- Two of these close a fixed ring between two smooth discs of a turbo pump's rotor. The moving discs drag gas along the ring: inward over its top, outward along its underside.
- The rotor is one piece, so each half enters from the side. The discs have radius 32.5, stand 4.5 apart on a core of radius 11, and turn clockwise seen from above at 90,000 rpm. The running gap is 0.25 at each disc.
- Datum: the ledge the ring lies on, 0.25 above the lower disc. The ledge runs from radius 34 to 35.5, inside a recess of radius 35.5. The next spacer presses down on the same band.
- Gas reaches the top round the upper disc's edge, inside a wall of radius 34.
- Clean vacuum, a few millibar at most; gas forces are negligible.
- 9,000 a year.

A smooth disc only pumps if the still face opposite guides the gas, so both faces carry spiral channels. I mill them from 6061-T6. The channels are shallow and open, which suits a small end mill.

- **Thickness:** 4 mm between discs 4.5 mm apart leaves 0.25 mm on each side.
- **Channels:** eight on each face of the full ring, 3.6 mm wide and 1.5 deep, with 1 mm of metal between top and bottom. The spirals on the two faces have opposite hands, so one direction of rotation drives gas inward above and outward below.
- **Ends:** the channels reach radius 33.8, which is 1.3 mm past the disc's edge, so gas can drop in. Inside they open into the bore.
- **Bore:** radius 13 leaves 2 mm round the core for gas to pass from top to underside.
- **Split:** eight channels repeat after half a turn. Two identical halves therefore match where channels cross the joint.
- **Rim:** radius 35.45 drops into the recess with 0.05 mm to spare.

The model, in FreeCAD:

```python
"""Drag stator half."""

from math import cos, radians, sin

import FreeCAD as App
import Part
from FreeCAD import Vector

WALL_R = 34
SLIP = 0.05
DRAG_T = 4
NAVE_R = 11
CHANNELS = 8
CHANNEL_W = 3.6
CHANNEL_H = 1.5
NEST_R = 35.5

Z_AXIS = Vector(0, 0, 1)


def slot_arc(start, middle, end, width):
    """Face of a round-ended slot along the arc through three points."""
    center = Part.Arc(start, middle, end).toShape().Curve.Center
    half = width / 2

    def across(point, offset):
        return point + (point - center).normalize() * offset

    def tip(point):
        along = Z_AXIS.cross(point - center).normalize()
        if along.dot(point - middle) < 0:
            along = along * -1
        return point + along * half

    edges = [
        Part.Arc(across(start, half), across(middle, half), across(end, half)),
        Part.Arc(across(end, half), tip(end), across(end, -half)),
        Part.Arc(across(end, -half), across(middle, -half), across(start, -half)),
        Part.Arc(across(start, -half), tip(start), across(start, half)),
    ]
    return Part.Face(Part.Wire([e.toShape() for e in edges]))


def drag_channels(inner, sweep_angle, hand=1):
    """Spiral channels; with hand 1 a disc turning clockwise drags the gas inward."""
    outer = WALL_R - CHANNEL_W / 2 - 0.2
    spiral = [(inner + (outer - inner) * k, radians(hand * (35 + sweep_angle * k))) for k in (0, 0.5, 1)]
    points = [Vector(r * cos(a), r * sin(a), 0) for r, a in spiral]
    slot = slot_arc(*points, CHANNEL_W)
    return [slot.rotated(Vector(0, 0, 0), Z_AXIS, i * 360 / CHANNELS) for i in range(CHANNELS)]


section = Part.Face(Part.makePolygon([
    Vector(NAVE_R + 2, 0, 0),
    Vector(NEST_R - SLIP, 0, 0),
    Vector(NEST_R - SLIP, 0, DRAG_T),
    Vector(NAVE_R + 2, 0, DRAG_T),
    Vector(NAVE_R + 2, 0, 0),
]))
stator = section.revolve(Vector(0, 0, 0), Z_AXIS, 180)

for z, hand in ((DRAG_T - CHANNEL_H, 1), (0, -1)):
    for channel in drag_channels(NAVE_R + 2, 120, hand):
        stator = stator.cut(channel.translated(Vector(0, 0, z)).extrude(Vector(0, 0, CHANNEL_H)))

result = stator.removeSplitter()
Part.show(result)
```
